Cover the left half of an unmanned helicopter's body, from nose to tail piece (x = -1380). Millimetres from the floor between the masts: x forward, y left, z up. A right half meets it at y = 0.

Inside: frame to y = 93; gearcase to y = 193 at z = 605 to 675; servos to y = 228 at z = 645 to 708.

Outside: landing gear's hoop, a 22 mm tube from y = 205, arched at 95 radius round (x 2, z 462), with legs down to x = -93 and x = 216 at z = 262; its cross tubes pass under the belly at x = -93 and 195, up to z = 312.

Leave open or reachable:
- mast and controls, x = ±45, out to y = 210
- battery, from above, x = -560 to -295
- radiator duct's outlet, on top, x = 92 to 270, y to 35
- hot silencer, below, x = 222 to 368, y to 70
- landing gear's clamps and payload rack, below, x = -115 to 217, y to 90
- fan intake, in the flank, x = 506 to 888
- tank end: 73 radius round (x 2, z 462) on top, running down to a floor at z = 350, x = -75 to 144
- three 14 mm posts at x, z = (-93, 435), (-30, 551), (124, 435)
- engine, x = 170 to 430; fuel pump, x = -240 to -130
- 35 mm air pipe at (254, 607)

Supports meet the skin at (0, 748), (248, 348), (338, 479), (714, 438). M4 screws hold it to the tail piece at (-1368, 618) and to two formers on the boom at (-1120, 594), (-1120, 660), (-850, 600), (-850, 682). A lamp's M10 stud passes through at (576, 428). Rain, sun, vibration; 40 yearly.

A large, thin, curved cover at 40 a year suits thermoforming: one simple mould, then a router for the edges and openings. I use ABS, which forms well and takes paint against the sun. The wall is 2.5 mm after forming. At the masts the skin measures about 930 mm from spine to keel over a height of 552 mm, so the sheet thins there by a factor of 1.7: it has to start at 4 mm, which leaves about 2.4 mm on average, where a 2.5 mm sheet would leave 1.5 mm.

The half has to draw off its mould sideways. Spine and keel therefore fall away from the centre plane by about 4° or more, and the blunt nose is a shallow vee of 4°. The edge stops 0.2 mm short of the centre plane, so that the halves don't bind.

Openings are routed with room to spare: 104 mm wide round the mast, 2.5 mm round the tank, 17 mm for each post. The vent is 40 mm wide on this side, and the belly is cut away to y = 125, so no plastic lies under the silencer. Engine and pump get separate doorways with rounded corners.

At the supports, 8 mm holes take rubber grommets, which keep vibration off the skin. Smaller holes round the doorways take threaded inserts for the lids.

The model, in FreeCAD:

```python
"""Left shell."""

import math

import FreeCAD as App
import Part
from FreeCAD import Vector

HUB_Y = 190
HUB_Z = 920
CANT = 15
APEX = -300
PLATE_T = 8
DECK_T = 4
GUIDE_R = 54
TOWER_H = 124
BELT_CENTRES = 165.6
BULKHEAD_X = 196
MOUNT_L = 20
AIR_BOX_Z = 142
AIR_HOLE = 40
FORMERS = {"Front former": (-850, (682, 600)), "Rear former": (-1120, (660, 594))}  # x, and the heights of the shell's screws
POST_D = 14
HOOP_X = 2
HOOP_Z = 462
HOOP_R = 95
HOOP_RAKE = 28
HOOP_BOLT_Z, HOOP_BOLT_ANGLE = 435, 110
TANK_R = 73
TANK_Z = 350
TANK_CORNER = 22
TANK_GAP = 2.5
TANK_DRAFT = 2
SKIN = [
    (-1680, 632, (15, 630), (24, 622), (31, 612), (33, 600), (30, 585), (20, 568), 566),
    (-1380, 660, (20, 657), (31, 647), (40, 634), (42, 618), (39, 598), (27, 574), 571),
    (-1100, 683, (24, 679), (37, 668), (47, 652), (50, 633), (46, 610), (33, 580), 576),
    (-850, 708, (28, 703), (44, 690), (55, 672), (59, 648), (54, 622), (38, 584), 579),
    (-720, 728, (32, 723), (50, 706), (63, 684), (68, 653), (62, 625), (44, 580), 575),
    (-600, 750, (42, 744), (64, 724), (80, 697), (87, 658), (77, 626), (56, 566), 560),
    (-480, 768, (58, 761), (88, 741), (108, 711), (118, 664), (101, 630), (76, 532), 525),
    (-360, 792, (74, 784), (115, 766), (148, 735), (164, 668), (134, 636), (108, 478), 469),
    (-240, 822, (86, 814), (135, 798), (190, 765), (208, 672), (168, 636), (146, 408), 397),
    (-120, 846, (90, 839), (140, 825), (220, 797), (237, 675), (192, 634), (182, 336), 323),
    (0, 862, (88, 854), (130, 840), (234, 812), (247, 666), (200, 560), (198, 323), 310),
    (100, 866, (86, 858), (130, 838), (235, 778), (247, 620), (201, 564), (199, 323), 310),
    (180, 865, (92, 856), (138, 792), (237, 708), (244, 556), (203, 492), (199, 323), 310),
    (260, 860, (100, 848), (152, 720), (237, 638), (238, 476), (213, 410), (199, 323), 310),
    (340, 851, (104, 836), (165, 650), (233, 574), (231, 450), (223, 390), (195, 326), 313),
    (420, 836, (102, 819), (171, 590), (224, 528), (222, 445), (215, 395), (186, 335), 322),
    (500, 812, (94, 796), (166, 542), (212, 503), (209, 452), (202, 400), (176, 347), 334),
    (600, 774, (78, 761), (146, 524), (192, 492), (189, 454), (182, 404), (160, 365), 353),
    (700, 718, (61, 709), (112, 518), (168, 488), (165, 460), (160, 418), (141, 385), 375),
    (800, 650, (49, 644), (86, 513), (138, 486), (136, 462), (132, 438), (120, 405), 396),
    (916, 567, (44, 563), (72, 508), (99, 484), (101, 468), (100, 455), (92, 433), 426),
]
SKIN_BLENDS = (0, 26, 14, 14, 9, 22, 28, 0)  # how far each line of a section is rounded off
SHELL_END, NOSE_X, NOSE_Z = -1380, SKIN[-1][0], 500
SKIN_STATIONS = [*range(SHELL_END, -780, 60), *range(-780, -140, 40), *range(-140, 860, 25), 860, 880, 895]
NOSE_R, NOSE_RAKE, RAKE_FROM = 10, 0.55, 600  # the blunt face leans forward
NOSE_DRAFT = 0.07  # and is a shallow vee
SHELL_WALL, SEAM = 2.5, 0.2
INTAKE_RIM = [(506, 750, 34), (526, 640, 60), (588, 514, 26), (730, 510, 60), (888, 512, 62), (760, 624, 80), (640, 696, 80)]
INTAKE_THROAT = [(492, 752, 30), (492, 640, 60), (492, 522, 26), (700, 519, 60), (844, 521, 62), (742, 620, 80), (630, 690, 80)]
INTAKE_LIP, INTAKE_WALL, INTAKE_GAP = 9, 1.5, 0.6
FAN_OPENING = 160
MAST_HOLE_Y, MAST_HOLE_D = 166, 104
VENT = ([(128, 878), (232, 874)], 100, 40, 8)
BELLY = ([(-100, 292), (-30, 281), (340, 281)], 125, 125, 0)  # no plastic lies under the silencer
COVER = ((-70, 106), (70, 106))  # between the masts
SHELL_SCREWS = {"Chine post": (248, 348), "Cheek post": (338, 479), "Nose post": (714, 438)}  # x, z
TAIL_SCREW = (-1368, 618)
LAMP_X = 576
LAMP_Z = 428
HATCH = ((-580, 62), (-275, 104))
HATCH_LAP = 18
DOORS = {"Engine door": [(150, 820), (450, 780), (450, 600), (330, 600), (150, 755)], "Pump door": [(-262, 628), (-108, 628), (-108, 506), (-262, 506)]}
LID_HOLE = 4.7
X, Y, Z = Vector(1, 0, 0), Vector(0, 1, 0), Vector(0, 0, 1)
CLEARANCE = {2.5: 2.9, 3: 3.4, 4: 4.5, 5: 5.5, 6: 6.6, 8: 9, 10: 11}  # ISO 273


def sin(degrees):
    return math.sin(math.radians(degrees))


def cos(degrees):
    return math.cos(math.radians(degrees))


def tan(degrees):
    return math.tan(math.radians(degrees))


def polar(r, angle):
    """A point in side view."""
    return Vector(r * cos(angle), 0, r * sin(angle))


def make_face(curves):
    return Part.Face(Part.Wire([c.toShape() for c in curves]))


def lines(points):
    return [Part.LineSegment(a, b) for a, b in zip(points, points[1:])]


def corner(before, at, after, r):
    """Start, middle and end of the arc that rounds a corner by r."""
    m, n = (before - at).normalize(), (after - at).normalize()
    half = m.getAngle(n) / 2
    reach = r / math.tan(half)
    return at + m * reach, at + (m + n).normalize() * (r / math.sin(half) - r), at + n * reach


def outline(points, r):
    """A face through corners, all rounded by r."""
    arcs = [corner(a, p, b, r) for a, p, b in zip(points[-1:] + points[:-1], points, points[1:] + points[:1])]
    curves = []
    for arc, following in zip(arcs, arcs[1:] + arcs[:1]):
        curves += [Part.Arc(*arc), Part.LineSegment(arc[2], following[0])]
    return make_face(curves)


def shifted(points, by, up=Z):
    """An open line of corners, moved to its right."""
    right = [(b - a).normalize().cross(up) for a, b in zip(points, points[1:])]
    return [p + (m + n) * (by / (1 + m.dot(n))) for p, m, n in zip(points, right[:1] + right, right + right[-1:])]


def spline(points, periodic=False):
    curve = Part.BSplineCurve()
    parameters = [float(k) for k in range(len(points) + periodic)]
    curve.interpolate(Points=points, PeriodicFlag=periodic, Parameters=parameters)
    return curve


SHAFT_Z, APEX_Y = HUB_Z + APEX * cos(CANT), HUB_Y + APEX * sin(CANT)
PAN = App.Placement(Vector(0, APEX_Y, SHAFT_Z), App.Rotation(X, -CANT))
HOOP_REAR = HOOP_X - HOOP_R
HOOP_PEAK = HOOP_Z + HOOP_R / tan(HOOP_RAKE / 2)  # where the hoop's two straights would meet


def hoop_front(z):
    return HOOP_REAR + (HOOP_PEAK - z) * tan(HOOP_RAKE)


HOOP_BOLTS = [(HOOP_REAR, HOOP_BOLT_Z), (HOOP_X + HOOP_R * cos(HOOP_BOLT_ANGLE), HOOP_Z + HOOP_R * sin(HOOP_BOLT_ANGLE)), (hoop_front(HOOP_BOLT_Z), HOOP_BOLT_Z)]


def tank_corners(grow=0.0):
    """From the end of the tank's arch down its back, along its floor and up its front."""
    r, floor = TANK_R + grow, TANK_Z - HOOP_Z - grow
    front, rear = polar(r, HOOP_RAKE), polar(r, 180 - TANK_DRAFT)
    return [rear, Vector(rear.x - (rear.z - floor) * tan(TANK_DRAFT), 0, floor), Vector(front.x + (front.z - floor) * tan(HOOP_RAKE), 0, floor), front]


def tank_outline(grow=0.0):
    """Side view of the tank."""
    centre = Vector(HOOP_X, 0, HOOP_Z)
    rear, low_rear, low_front, front = [centre + p for p in tank_corners(grow)]
    a = corner(rear, low_rear, low_front, TANK_CORNER + grow)
    b = corner(low_rear, low_front, front, TANK_CORNER + grow)
    return make_face([
        Part.Arc(front, centre + Z * (TANK_R + grow), rear),
        Part.LineSegment(rear, a[0]),
        Part.Arc(*a),
        Part.LineSegment(a[2], b[0]),
        Part.Arc(*b),
        Part.LineSegment(b[2], front),
    ])


def smooth(rows, x):
    """The row at x, on curves through all rows that never overshoot them."""
    k = min(max(sum(r[0] <= x for r in rows) - 1, 0), len(rows) - 2)

    def rate(i):
        i = min(max(i, 0), len(rows) - 2)
        return [(b - a) / (rows[i + 1][0] - rows[i][0]) for a, b in zip(rows[i], rows[i + 1])]

    def slope(i):
        return [2 * p * q / (p + q) if p * q > 0 else 0 for p, q in zip(rate(i - 1), rate(i))]

    h = rows[k + 1][0] - rows[k][0]
    t = (x - rows[k][0]) / h
    return [(1 + 2 * t) * (1 - t) ** 2 * a + t * (1 - t) ** 2 * h * p + t * t * (3 - 2 * t) * b + t * t * (t - 1) * h * q for a, b, p, q in zip(rows[k], rows[k + 1], slope(k), slope(k + 1))]


def skin_section(x, inset=0.0):
    """Points round the left half section, from a little past the spine to a little past the keel."""
    _, top, *sides, keel = smooth([(r[0], r[1], *(v for p in r[2:8] for v in p), r[8]) for r in SKIN], x)
    knots = [Vector(0, top, 0), *(Vector(y, z, 0) for y, z in zip(sides[::2], sides[1::2])), Vector(0, keel, 0)]
    knots = shifted(knots, inset)
    for end, near in ((0, 1), (-1, -2)):
        knots[end] = knots[end] + (knots[end] - knots[near]) * ((4 + knots[end].x) / (knots[near].x - knots[end].x))
    net = []
    for a, b, ra, rb in zip(knots, knots[1:], SKIN_BLENDS, SKIN_BLENDS[1:]):
        share = [1 / math.hypot(3, (b - a).Length / r) if r else 1 / 3 for r in (ra, rb)]
        net += [a, a + (b - a) * share[0], b + (a - b) * share[1]]
    net = [net[0] * 2 - net[1], *net, knots[-1], knots[-1] * 2 - net[-1]]
    points = [p for a, b, c, d in zip(net, net[1:], net[2:], net[3:]) for p in ((a + b * 4 + c) / 6, (a + (b + c) * 23 + d) / 48)] + [knots[-1]]
    lean = (max(x - RAKE_FROM, 0) / (NOSE_X - RAKE_FROM)) ** 2
    return [Vector(x + lean * (NOSE_RAKE * (p.y - NOSE_Z) - NOSE_DRAFT * p.x), p.x, p.y) for p in points]


def skin_grid():
    """Each section's points with their inward normals, from the boom to the nose's face."""
    def nose(angle):
        return skin_section(NOSE_X - NOSE_R * (1 - sin(angle)), NOSE_R * (1 - cos(angle)))

    grid = []
    for section, at in [(skin_section, x) for x in SKIN_STATIONS] + [(nose, a) for a in (0, 25, 50, 70, 90)]:
        before, row, after = section(at - 0.01), section(at), section(at + 0.01)
        grid.append([(p, (row[min(k + 1, len(row) - 1)] - row[max(k - 1, 0)]).cross(after[k] - before[k]).normalize()) for k, p in enumerate(row)])
    grid[0] = [(p, Vector(0, n.y, n.z)) for p, n in grid[0]]
    grid[-1] = [(p, Vector(-1, -NOSE_DRAFT, NOSE_RAKE).normalize()) for p, n in grid[-1]]
    return grid


def hull(depth=0.0):
    """The left half of the body as one solid, so far under its skin."""
    wires = []
    for k, row in enumerate(skin_grid()):
        points = [p + n * depth - Vector(depth * (k == 0), 0, 0) for p, n in row]
        curve, ends = spline(points), [0, *range(4, len(points) - 4, 2), len(points) - 1]
        edges = [curve.toShape(a, b) for a, b in zip(ends, ends[1:])]  # panels, and the blends between them
        wires.append(Part.Wire([*edges, Part.LineSegment(points[-1], points[0]).toShape()]))
    return Part.makeLoft(wires, True, False, False, 8)


BODY = hull()
PANELS = [face.Surface for face in BODY.Faces if isinstance(face.Surface, Part.BSplineSurface)]


def on_skin(start, toward):
    """Where a line from start meets the left skin, and the way that the skin faces there."""
    line = Part.Line(start, start + toward)
    hits = [(Vector(p.X, p.Y, p.Z), panel) for panel in PANELS for p in line.intersectCS(panel)[0]]
    spot, panel = max(hits, key=lambda hit: hit[0].dot(toward))
    normal = panel.normal(*panel.parameter(spot))
    return spot, normal if normal.dot(toward) > 0 else -normal


def intake_outline(knots, inset=0.0):
    """Points round a side view of the intake."""
    net = []
    for (ax, az, ra), (bx, bz, rb) in zip(knots, knots[1:] + knots[:1]):
        a, b = Vector(ax, 0, az), Vector(bx, 0, bz)
        net += [a, a + (b - a) / math.hypot(3, (b - a).Length / ra), b + (a - b) / math.hypot(3, (b - a).Length / rb)]
    net = [(net[k - 1] + net[k] * 2 + net[(k + 1) % len(net)]) / 4 for k in range(len(net))]
    net += net[:3]
    points = [p for a, b, c, d in zip(net, net[1:], net[2:], net[3:]) for p in ((a + b * 4 + c) / 6, (a + (b + c) * 23 + d) / 48)]
    return [p + (points[(k + 1) % len(points)] - points[k - 1]).normalize().cross(Y) * inset for k, p in enumerate(points)]


def intake_rows(wall):
    """Rings of points so far behind the tunnel's face, at the rounded lip on the left skin."""
    rim, lip = ([on_skin(p, Y)[0] for p in intake_outline(INTAKE_RIM, inset)] for inset in (0, INTAKE_LIP))
    throat = intake_outline(INTAKE_THROAT)

    def across(t):  # t runs from 0 in the middle to 1 where the tunnel begins to flare and 2 at the skin
        row, u = [], max(t - 1, 0)
        for end, knee, middle in zip(rim, lip, throat):
            flat = min(FAN_OPENING / 2 + 12, 0.75 * (knee.y - INTAKE_LIP))
            net = [middle + Y * (flat * 0.8 * min(t, 1)), middle + Y * ((flat + knee.y - INTAKE_LIP) / 2), knee, end]
            row.append(sum((p * (math.comb(3, i) * u**i * (1 - u) ** (3 - i)) for i, p in enumerate(net)), Vector()))
        return row

    rows = []
    for t in (1.85, 2):
        row, before = across(t), across(t - 0.01)
        rows.append([p - (row[(k + 1) % len(row)] - row[k - 1]).cross(p - before[k]).normalize() * wall for k, p in enumerate(row)])
    return rows


def intake_opening():
    """Side view of the cut in the shell: just clear of the liner's lip."""
    rim = intake_outline(INTAKE_RIM)
    outward = [q - p for p, q in zip(rim, intake_outline(INTAKE_RIM, -1))]
    points = [p + out * (INTAKE_GAP + max(0, *((q - p).dot(out) for q in back))) for p, out, *back in zip(rim, outward, *intake_rows(INTAKE_WALL))]
    return make_face([spline(points, True)])


def plan(ends, r, inset=0.0):
    """Top view of a lid or pane, below the deck that it lies on."""
    (x0, w0), (x1, w1) = ends
    return outline([Vector(x0 + inset, inset - w0, 700), Vector(x1 - inset, inset - w1, 700), Vector(x1 - inset, w1 - inset, 700), Vector(x0 + inset, w0 - inset, 700)], r)


GROMMET_HOLE = 8
PANEL_HOLE = 10.2


def spots():
    """Where things sit on the left skin."""
    formers = {f"{name} {k} tie": (x, z) for name, (x, heights) in FORMERS.items() for k, z in enumerate(heights)}
    found = {name: on_skin(Vector(x, 0, z), Y) for name, (x, z) in {**SHELL_SCREWS, **formers, "Tail": TAIL_SCREW, "Lamp": (LAMP_X, LAMP_Z)}.items()}
    foot, out = PAN.multVec(Vector(0, GUIDE_R + PLATE_T, TOWER_H + DECK_T + 7.5)), Y
    for _ in range(4):  # this post stands square to the skin
        found["Shoulder post"] = on_skin(foot, out)
        out = found["Shoulder post"][1]
    for name, ends in (("Hatch", HATCH), ("Mast cover", COVER)):
        for end, (x, w), s in zip(("rear", "front"), ends, (1, -1)):
            found[f"{name} {end}"] = on_skin(Vector(x + s * HATCH_LAP / 2, w / 3, 700), Z)
    return found


def drilled(spot, d):
    """A drill of diameter d through the skin."""
    at, out = spot
    return Part.makeCylinder(d / 2, SHELL_WALL + 2, at + out, -out)


def shell_holes():
    """Those that both halves have."""
    sizes = {"post": GROMMET_HOLE, "Tail": CLEARANCE[4], "tie": CLEARANCE[4], "Lamp": PANEL_HOLE, "rear": LID_HOLE, "front": LID_HOLE}
    return [drilled(spot, sizes[name.split()[-1]]) for name, spot in spots().items()]


def shell_openings():
    """What is routed out from above and from the side."""
    posts = [Part.makeCylinder(POST_D / 2 + 1.5, 300, Vector(x, 0, z), Y) for x, z in HOOP_BOLTS]
    r, y, z = MAST_HOLE_D / 2, MAST_HOLE_Y, 760
    top = make_face([
        Part.LineSegment(Vector(r, -y, z), Vector(r, y, z)),
        Part.Arc(Vector(r, y, z), Vector(0, y + r, z), Vector(-r, y, z)),
        Part.LineSegment(Vector(-r, y, z), Vector(-r, -y, z)),
        Part.Arc(Vector(-r, -y, z), Vector(0, -y - r, z), Vector(r, -y, z)),
    ])
    above = [top, plan(HATCH, 12, HATCH_LAP)]
    side = [intake_opening(), tank_outline(TANK_GAP)]
    return [face.extrude(Z * 300) for face in above] + [face.extrude(Y * 300) for face in side] + posts


def seam_notch(path, d, depth, r):
    path = [Vector(x, 0, z) for x, z in path]
    right, left = shifted(path, d / 2, -Y), shifted(path, -d / 2, -Y)[::-1]
    rear = path[0] + (path[0] - path[1]).normalize() * (d / 2)
    front = path[-1] + (path[-1] - path[-2]).normalize() * (d / 2)
    notch = make_face([*lines(right), Part.Arc(right[-1], front, left[0]), *lines(left), Part.Arc(left[-1], rear, right[0])]).extrude(Y * depth)
    if r:
        notch = notch.makeFillet(r, [e for e in notch.Edges if e.CenterOfMass.y > depth - 0.1])
    return notch


def shell_half():
    shell = BODY.common(Part.makeBox(2600, 400, 800, Vector(-1500, SEAM, 200)))
    shell = shell.cut(hull(SHELL_WALL))
    shell = shell.cut([seam_notch(*VENT), seam_notch(*BELLY)])
    shell = shell.cut(shell_openings())
    return shell.cut(shell_holes())


def door_corners(name, inset):
    points = [Vector(x, 0, z) for x, z in DOORS[name]]
    return shifted([points[-1], *points, points[0]], inset, -Y)[1:-1]


def left_openings():
    """The doorways, and the hole through which the engine breathes."""
    air = Part.makeCylinder(AIR_HOLE / 2, 300, Vector(ENGINE_X + THROTTLE.x, 0, ENGINE_Z + AIR_BOX_Z), Y)
    return [*(outline(door_corners(name, HATCH_LAP), 12).extrude(Y * 300) for name in DOORS), air]


def door_holes():
    return [drilled(on_skin(p, Y), LID_HOLE) for name in DOORS for p in door_corners(name, 0.66 * HATCH_LAP)]


def make_left_shell():
    return shell_half().cut(left_openings()).cut(door_holes())


ENGINE_Z = SHAFT_Z - BELT_CENTRES
ENGINE_X = BULKHEAD_X + PLATE_T + MOUNT_L
THROTTLE = Vector(30, 0, 102)

result = make_left_shell()
Part.show(result)
```
